The rear of a tilting camera cradle turns on two of these, one on each side. Take the tilt axis as datum. The deck's top lies 7 mm below it, and the deck is 4 mm thick, with a slot of 10.2 by 4.3 mm directly under the axis. Two M3 x 10 screws come up through the deck, 13 mm ahead of the axis and 13 mm behind it. An M4 screw on the axis draws a metal block hard against the inner face with about 1.9 kN. At 3 g each side carries up to 50 N. Room along the deck ends 23 mm ahead of the axis and 28 mm behind it. Please keep it to something our sheet router can cut (no metal, no carbon). 120 a year.

The deck's slot is made for a 4 mm sheet, so I route the lug from 4 mm phenolic laminate and stand it on edge. A tab 10 mm long and 3.7 mm deep locates it and ends 0.3 mm inside the deck. Drilled corners of 2 mm beside the tab let the foot sit flat.

Threads cut into the edge of a laminate would split it. Each M3 screw instead enters a T-slot that holds a square nut, 3 mm above the deck. With the screw 6 mm above the deck, the nut is fully engaged. Spreading the screws to 13 mm each side needs a foot 42 mm long.

The M4 hole is 4.2 mm, with over 5 mm of sheet above it. At 50 N the hole sees about 3 MPa. The top slopes down from 7.5 mm above the axis towards both ends, since only the middle has the pivot to hold.

CAD program (FreeCAD, mm):

```python
"""Pivot lug. Lies flat, about the cradle's pivot."""

import math

import FreeCAD as App
import Part
from FreeCAD import Vector

M3_CLEAR = 3.2
M4_CLEAR = 4.2
TAB_SHORT, TAB_R = 0.3, 0.8  # a tab ends this far inside its plate; its rounded corners lead it in
RELIEF_D = 2
DECK_Z = 55
DECK_T = 4
DECK_TOP = DECK_Z + DECK_T
PIVOT_Z = 66
CHEEK_T = 4
LUG_TAB, LUG_NUT, LUG_HALF = (-5, 5), 13, 21
NUT_SLOT_Z, NUT_SLOT = 3, (8.4, 2.7)


def outline(*corners):
    """A polygon from (x, y) or (x, y, corner radius)."""
    points = [Vector(c[0], c[1], 0) for c in corners]
    arcs = []
    for i, corner in enumerate(corners):
        p = points[i]
        if len(corner) == 2:
            arcs.append((p, p, p))
            continue
        radius = corner[2]
        back = (points[i - 1] - p).normalize()
        ahead = (points[(i + 1) % len(points)] - p).normalize()
        half = back.getAngle(ahead) / 2
        length = radius / math.tan(half)
        middle = p + (back + ahead).normalize() * (radius / math.sin(half) - radius)
        arcs.append((p + back * length, middle, p + ahead * length))
    edges = []
    for i, (start, middle, end) in enumerate(arcs):
        edges.append(Part.LineSegment(arcs[i - 1][2], start).toShape())
        if len(corners[i]) == 3:
            edges.append(Part.Arc(start, middle, end).toShape())
    return Part.Face(Part.Wire(edges))


def both_sides(points):
    """Points of one half, followed by their twins across x = 0 in reverse order."""
    return [*points, *[(-p[0], *p[1:]) for p in reversed(points)]]


def slot(a, b, width):
    """A round-ended slot through the cheek, with its end arcs centred on a and b."""
    along = (b - a).normalize() * (width / 2)
    side = Vector(-along.y, along.x, 0)
    wire = Part.Wire([
        Part.LineSegment(a - side, b - side).toShape(),
        Part.Arc(b - side, b + along, b + side).toShape(),
        Part.LineSegment(b + side, a + side).toShape(),
        Part.Arc(a + side, a - along, a - side).toShape(),
    ])
    return Part.Face(wire).extrude(Vector(0, 0, CHEEK_T))


def nut_slot():
    """A T-slot that rises from an edge on y = 0, for an M3 screw and a square nut."""
    reach = (14 - M3_CLEAR) / 2
    screw = slot(Vector(0, 2 - reach, 0), Vector(0, 2 + reach, 0), M3_CLEAR)
    reach = (NUT_SLOT[0] - NUT_SLOT[1]) / 2
    y = NUT_SLOT_Z + NUT_SLOT[1] / 2
    nut = slot(Vector(-reach, y, 0), Vector(reach, y, 0), NUT_SLOT[1])
    return screw.fuse(nut).removeSplitter()


foot, tab = DECK_TOP - PIVOT_Z, DECK_T - TAB_SHORT
lug = outline(*both_sides([(LUG_TAB[1], foot - tab, TAB_R), (LUG_TAB[1], foot), (LUG_HALF, foot), (LUG_HALF - 1.5, 4, 4), (4, 7.5, 15)])).extrude(Vector(0, 0, CHEEK_T))
for x in LUG_TAB:
    lug = lug.cut(Part.makeCylinder(RELIEF_D / 2, CHEEK_T, Vector(x, foot, 0)))
for x in (-LUG_NUT, LUG_NUT):
    lug = lug.cut(nut_slot().translated(Vector(x, foot, 0)))
lug = lug.cut(Part.makeCylinder(M4_CLEAR / 2, CHEEK_T))

result = lug.removeSplitter()
Part.show(result)
```
